Water joints sit right above the battery of our cleaning robot. If one drips, the water must be led off ahead of the battery and never reach its plug. 3,000 robots a year.

Heights from the floor, widths from the middle plane, depths forward from the rear frame's rear face.
- Battery: 216 wide, top at 352, from 17 mm behind that face to 233 ahead. It slides out rearward.
- Its plug, ±24 wide, reaches height 364, from 17 behind to 13 ahead.
- The rear frame's lower edge is at 398, between legs 240 apart. M5 threads at ±40, height 420, open rearward.
- The lowest water joint over the battery comes down to 378, at width 25, depth 67.

There is no load but its own weight and the jolts of driving. Nothing may rest on the battery. The robot climbs ramps of up to 4.6°.

Between plug and joint there are only 14 mm, so the roof must be thin and still slope. A 2 mm sheet falling 2° toward the front drops 8.6 mm over its 245 mm. It passes 3.6 mm over the plug and about 10 under the joint.

Rims 10 mm high along both sides keep the water on the sheet and stiffen it. The front edge has no rim, so drips leave there, 14 mm ahead of the battery. Over the rims it is 220 mm wide, 2 mm more than the battery on each side.

The rear edge has a rim too, on both sides of the tab and bent up in one line with it. Nose up at 4.6°, the roof falls 2.6° to the rear, and without that rim water would run off beside the tab onto the battery. It is 7 mm high, which keeps it clear of the water hoses that cross above it, and holds back some 110 ml until the robot is level again and the water runs forward. Where it meets the side rims, the corners stand open by about 3 mm, right over the battery, so I close them with polyurethane sealant.

It hangs from one tab, 110 mm wide, that folds up behind the rear frame and takes two M5 screws. The battery can then slide out beneath it. The tab is bent up through 88°, which leaves 92° between it and the roof, so it lies flat on the upright frame while the roof slopes.

I laser cut and bend it from bare 5052 aluminium: light enough for one tab, and it won't rust at the cut edges.

The part in CadQuery (millimetres):

```python
"""Battery hood. It hangs from the rear frame between the water joints and the battery, and sheds drips ahead of it.

It is drawn with its roof level. The origin is on the roof's underside, in the middle of the rear edge where the tab's bend starts; y points to the rear.
The holes are placed in the robot, where z is the height from the floor and the rear frame's rear face lies at y = REAR_Y, and brought back to the level hood."""

import math
import cadquery as cq

SIDES = (1, -1)
CLEARANCE = {3: 3.4, 4: 4.5, 5: 5.5, 6: 6.6, 8: 9, 10: 11}  # ISO 273 medium
REAR_Y = 249
HOOD, HOOD_T, HOOD_Z, HOOD_FALL, HOOD_RIM, HOOD_TAB = (212, 245), 2, 368, 2, 8, (110, 58)  # over the battery; it falls toward the front


def rear_flange(width, leg):
    """A bend along the roof's rear edge and its straight leg, upright once the hood is tilted."""
    a = math.radians(90 - HOOD_FALL)

    def at(reach, turn, along=0):
        return (
            reach * math.sin(turn) + along * math.cos(turn),
            2 * HOOD_T - reach * math.cos(turn) + along * math.sin(turn),
        )

    r, outer = HOOD_T, 2 * HOOD_T
    return (
        cq.Workplane("YZ")
        .moveTo(*at(r, 0))
        .threePointArc(at(r, a / 2), at(r, a))
        .lineTo(*at(r, a, leg))
        .lineTo(*at(outer, a, leg))
        .lineTo(*at(outer, a))
        .threePointArc(at(outer, a / 2), at(outer, 0))
        .close()
        .extrude(width / 2, both=True)
    )


half, t, (tab, high) = HOOD[0] / 2, HOOD_T, HOOD_TAB

# roof and side rims
hood = (
    cq.Workplane("XZ")
    .moveTo(-half, 0)
    .hLine(2 * half)
    .tangentArcPoint((2 * t, 2 * t))
    .vLine(HOOD_RIM)
    .hLine(-t)
    .vLine(-HOOD_RIM)
    .tangentArcPoint((-t, -t))
    .hLine(-2 * half)
    .tangentArcPoint((-t, t))
    .vLine(HOOD_RIM)
    .hLine(-t)
    .vLine(-HOOD_RIM)
    .tangentArcPoint((2 * t, -2 * t))
    .close()
    .extrude(HOOD[1])
)
hood = hood.union(rear_flange(2 * half, HOOD_RIM - 3))  # rear rim, for ramps: low, under the hoses; sealant closes its corners
hood = hood.union(rear_flange(tab, high))

# screw holes, from their place in the robot
screws = (
    cq.Workplane("XZ", origin=(0, REAR_Y + HOOD_T + 1, 420))
    .pushPoints([(s * 40, 0) for s in SIDES])
    .circle(CLEARANCE[5] / 2)
    .extrude(t + 2)
    .translate((0, HOOD_T - REAR_Y, -HOOD_Z - 2 * HOOD_T))
    .rotate((0, 0, 0), (1, 0, 0), -HOOD_FALL)
    .translate((0, 0, 2 * HOOD_T))
)

result = hood.cut(screws)
```
